- Closes the top of a small seawater pump and centres its motor over the impeller.
- Casing: 180 mm outside, 150 mm bore, six M6 threads on a 165 mm circle.
- Motor, on top: 49.9 mm pilot, 12 mm long; 140 mm flange, 10 mm thick; four M6 × 20 screws on a 122 mm circle, put in from above.
- Impeller: 140 mm across, on the motor's shaft inside the casing; its back runs 22 mm below the motor's flange.
- Loads: motor 5.5 kg, peak torque 16 N m, 0.5 bar in the casing.
- Wet with sea water on both sides.
- Yearly need: one.

The impeller only runs true if motor and casing share one axis, so the cover has two round fits. A 50 mm hole takes the motor's pilot, and a 149.8 mm spigot enters the casing's bore. Both are turned, which makes a lathe the natural choice for a single part. I use 6061-T6.

The pressure lifts the cover with 0.05 MPa × 17,700 mm² = 880 N, or about 150 N per screw, which is little. The threads set the thickness. The motor's screws reach 10 mm in, and a blind M6 thread with its drill point needs about 15 mm. The rim is only 14 mm thick, but the 5 mm spigot lies under the motor's screw circle and makes it 19 mm there. The holes stay blind, and no water creeps up the threads from the pump.

The spigot ends 3 mm above the impeller's back. Six 6.6 mm holes take the casing's screws outside the motor's flange.

CAD program (build123d, mm):

```python
"""Pump cover."""

import math
from build123d import *

PITCH = {3: 0.5, 5: 0.8, 6: 1, 8: 1.25, 10: 1.5, 12: 1.75, 14: 1.5, 16: 2, 20: 2.5, 22: 2.5, 24: 3}
CLEAR = {3: 3.4, 5: 5.5, 6: 6.6, 8: 9, 10: 11, 12: 13.5, 16: 17.5, 22: 24, 32: 34}
PUMP_D = 180
PUMP_BORE = 150
PUMP_PCD = 165
COVER_T = 14
COVER_SPIGOT = 5
PUMP_MOTOR_PILOT = 50
PUMP_MOTOR_PCD = 122
X, Y, Z = Vector(1, 0, 0), Vector(0, 1, 0), Vector(0, 0, 1)
DOWNWARD = (Align.CENTER, Align.CENTER, Align.MAX)


def at(x=0, y=0, z=0, up=Z, along=None):
    """A place whose z points up and whose x points along."""
    if along is None:
        along = Y if abs(up.X) > 0.99 else X
    return Plane((x, y, z), along, up).location


def polar(radius, angle):
    return radius * math.cos(math.radians(angle)), radius * math.sin(math.radians(angle))


def ring(diameter, count, start=0):
    return [polar(diameter / 2, start + 360 * k / count) for k in range(count)]


def seats(points, z=0, up=Z):
    return [at(x, y, z, up) for x, y in points]


def section(*points):
    """Half of a round piece, as (radius, z)."""
    with BuildSketch(Plane.XZ) as half:
        Polygon(*points, align=None)
    return half.sketch


def tapped(places, size, depth, pitch=None, drilled=None):
    """Blind threads, drilled three pitches deeper."""
    pitch = pitch or PITCH[size]
    with Locations(*places):
        Cylinder(size / 2, depth, align=DOWNWARD, mode=Mode.SUBTRACT)
        Cylinder(round(size - pitch + 0.01, 1) / 2, drilled or depth + 3 * pitch, align=DOWNWARD, mode=Mode.SUBTRACT)


def bored(places, diameter, depth):
    with Locations(*places):
        Cylinder(diameter / 2, depth, align=DOWNWARD, mode=Mode.SUBTRACT)


pilot, spigot, rim = PUMP_MOTOR_PILOT / 2, PUMP_BORE / 2 - 0.1, PUMP_D / 2
with BuildPart() as part:
    revolve(section((pilot, -COVER_SPIGOT), (spigot - 0.5, -COVER_SPIGOT), (spigot, 0.5 - COVER_SPIGOT), (spigot, 0), (rim, 0), (rim, COVER_T - 2),
                    (rim - 2, COVER_T), (pilot + 0.5, COVER_T), (pilot, COVER_T - 0.5)))
    bored(seats(ring(PUMP_PCD, 6, 30), COVER_T), CLEAR[6], COVER_T)
    tapped(seats(ring(PUMP_MOTOR_PCD, 4, 45), COVER_T), 6, 12)

result = part.part
```
